A single-acting hydraulic cylinder lifts a truck's forks. This part closes the tube's upper end, guides the rod and ends the stroke.

Datum: the tube's mouth; depths run down into the tube.
- Tube: 70 outside, 56 bore. At the mouth a register of 62, 6 deep, then an M60 x 1.5 thread to a depth of 26.
- Rod: 45, chromed, moving 270 mm at up to 58 mm/s.
- Wiper: 45 x 53, with a foot 4 high; it snaps in at the outer end.
- Piston: its shoulder, 53 across, must be stopped at a depth of 40, against 37 kN.
- The space under this part is vented and holds no pressure.
- Above the mouth, a room 100 across and 50 high is free.
- It must come out for a new seal without cutting.
- Dusty air. 150 a year.

Guiding a chromed rod without a separate bush calls for a material that runs on steel, so I turn the gland from cast iron bar. Register, thread and rod guide are cut in one set-up, which keeps the rod in line with the tube.

It screws in by M60 x 1.5, so a seal change needs no cutting. A 61.94 pilot in the 62 register does the centring. At the stroke's end 37 kN pulls on 15 mm of thread; with half of that cylinder as shear area, this is about 27 MPa.

The nose is 54 across and ends at a depth of 40. The piston's shoulder meets it on a ring from 47 to 53, at 80 MPa. The 45.1 guide is 49 long.

Outside stands a collar of 76 x 16, which seats on the tube's end. It holds the wiper's groove behind a 48 mm lip, and two 5 mm holes for a pin spanner.

CAD program (CadQuery, mm):

```python
"""Gland."""

import cadquery as cq

BORE = 56
ROD_D = 45
GLAND_D = 76
GLAND_T = 16
GLAND_IN = 40
GLAND_PCD = 65
GLAND_THREAD = 60
THREAD_END = 26
REGISTER = (62, 6)
WIPER = (GLAND_T - 6, 4, 53)
WIPER_LIP = 48

GLAND_THREAD_ZS = (2 - THREAD_END, -REGISTER[1] - 3)

start, width, floor = WIPER
guide, pilot, nose, (low, high) = ROD_D + 0.1, REGISTER[0] - 0.06, BORE - 2, GLAND_THREAD_ZS
core, step = GLAND_THREAD - 2.3, 0.5 - REGISTER[1]

# A lathe section through corners (diameter, z)
section = [
    (guide + 2, -GLAND_IN), (nose, -GLAND_IN), (nose, low), (core, low),
    (GLAND_THREAD, low + 1.2), (GLAND_THREAD, high), (core, high), (core, step),
    (pilot - 1, step), (pilot, step + 0.5), (pilot, 0),
    (GLAND_D, 0), (GLAND_D, GLAND_T - 1), (GLAND_D - 2, GLAND_T),
    (WIPER_LIP, GLAND_T), (WIPER_LIP, start + width), (floor, start + width),
    (floor, start), (guide, start), (guide, 1 - GLAND_IN),
]

# screws into the tube, so that nothing is welded near the mouth
gland = (
    cq.Workplane("XZ")
    .polyline([(d / 2, z) for d, z in section])
    .close()
    .revolve(360, (0, 0, 0), (0, 1, 0))
)

# for a pin spanner
pin_holes = (
    cq.Workplane("XY", origin=(0, 0, GLAND_T))
    .pushPoints([(GLAND_PCD / 2, 0), (-GLAND_PCD / 2, 0)])
    .circle(5 / 2)
    .extrude(-6)
)

result = gland.cut(pin_holes)
```
